This is the lowest plate of an indoor delivery robot. It ties casters, drive wheels and battery together. Datum: plate centre, x forward and back, y across, mm.

- Four casters swivel at (±175, ±149) and sweep a radius of 60 through the plate's level.
- Two caster bridges lie on top, with M5 screws at x ±153 and ±197, y ±55.
- Four upright guides at (±45, ±127) end in 8 mm spigots, 2.5 long. They set the wheels' alignment.
- Each drive wheel leaves downward with its brake and clamp: 165 wide from y 163 outward, 84 wide from 142, 40 wide from 110.
- The battery unit, 248 × 146, also leaves downward, on a hatch with M4 screws at (±85, ±85). Its lead rises at x −64 to −54, y 90.
- Skids: M4 at (228, ±30). Floor sensors: 14 mm holes at (±226, ±66).
- Loads: 6 kg battery unit; 150 N thrust a wheel.
- Room: 487 × 445.
- 2,000 a year.

Everything here is an outline or a hole in one plane, so the plate is laser cut from S235 and zinc plated, with no tool to pay for. Three millimetres is enough for the 2.5 mm guide spigots to sit fully in the plate, with their screws clamping it.

Clearing the casters leaves a cross. Its inner corners have a 60 mm radius and stay at least 62 mm from each swivel axis, 2 mm outside the sweep.

The wheel bays step inward with what must pass: 176 wide for the tyre, 90 for the brake, 44 for clamp and axle end. A single wide bay would cut away the metal at the guides. Those four seats are reamed to 8 mm in a jig, because a laser-cut hole would not align the guides well enough.

The battery opening is 254 × 152, with a side notch for the lead. Hatch and skid screws go into clinch nuts pressed into 5.4 mm holes.

CAD program (CadQuery, mm):

```python
"""Bottom plate. A cross: the casters swing in its corners, and each wheel drops out through a bay with its brake and clamp."""

import cadquery as cq

SIDES = (-1, 1)
PLATE_T = 3
CLEAR = {3: 3.4, 4: 4.5, 5: 5.5, 6: 6.6}
CLINCH_D = 5.4
BOTTOM_X, BOTTOM_Y, CASTER_BAY, WHEEL_BAY, BRAKE_NOTCH, AXLE_NOTCH = 238, 212, 62, (88, 156), (45, 141), (22, 106)
CLIFF_AT = (226, 66)
CLIFF_D = 14
SKID_AT = (228, 30)
GUIDE_X = 45
GUIDE_Y = 127
GUIDE_SEAT = 8
CASTER_X = 175
CASTER_Y = 149
BRIDGE_FOOT = (22, 55)
HATCH_OPENING = (254, 152)
HATCH_SCREW = (85, 85)
LEAD_NOTCH = (-72, -46, 98)


def both_sides(points):
    return [(x, side * y) for x, y in points for side in SIDES]


def opening(x0, x1, y0, y1, radius):
    """A cutter for a window with round corners."""
    return (
        cq.Workplane("XY")
        .center((x0 + x1) / 2, (y0 + y1) / 2)
        .rect(x1 - x0, y1 - y0)
        .extrude(2 * PLATE_T, both=True)
        .edges("|Z")
        .fillet(radius)
    )


SKIDS = both_sides([SKID_AT])
BRIDGE_SCREWS = both_sides([(end * CASTER_X + side * BRIDGE_FOOT[0], BRIDGE_FOOT[1]) for end in SIDES for side in SIDES])

bay_x, bay_y = CASTER_X - CASTER_BAY, CASTER_Y - CASTER_BAY
quarter = [(BOTTOM_X, bay_y), (bay_x, bay_y), (bay_x, BOTTOM_Y), (WHEEL_BAY[0], BOTTOM_Y), WHEEL_BAY, (BRAKE_NOTCH[0], WHEEL_BAY[1]), BRAKE_NOTCH, (AXLE_NOTCH[0], BRAKE_NOTCH[1]), AXLE_NOTCH]
radii = [8, CASTER_BAY - 2, 8, 8, 8, 4, 4, 4, 6]
half = quarter + [(-x, y) for x, y in quarter[::-1]]
corners = half + [(-x, -y) for x, y in half]
corner_radii = 2 * (radii + radii[::-1])

plate = cq.Workplane("XY").polyline(corners).close().extrude(PLATE_T)
for radius in sorted(set(radii)):
    edges = [
        plate.edges(cq.selectors.NearestToPointSelector((x, y, PLATE_T / 2))).val()
        for (x, y), r in zip(corners, corner_radii)
        if r == radius
    ]
    plate = plate.newObject(edges).fillet(radius)

plate = plate.cut(
    opening(-HATCH_OPENING[0] / 2, HATCH_OPENING[0] / 2, -HATCH_OPENING[1] / 2, HATCH_OPENING[1] / 2, 8)
).cut(opening(*LEAD_NOTCH[:2], 0, LEAD_NOTCH[2], 6))

result = (
    plate.faces(">Z")
    .workplane(origin=(0, 0, 0))
    .rarray(2 * GUIDE_X, 2 * GUIDE_Y, 2, 2)
    .hole(GUIDE_SEAT)
    .pushPoints(BRIDGE_SCREWS)
    .hole(CLEAR[5])
    .rarray(2 * HATCH_SCREW[0], 2 * HATCH_SCREW[1], 2, 2)
    .hole(CLINCH_D)
    .pushPoints(SKIDS)
    .hole(CLINCH_D)
    .rarray(2 * CLIFF_AT[0], 2 * CLIFF_AT[1], 2, 2)
    .hole(CLIFF_D)
)
```
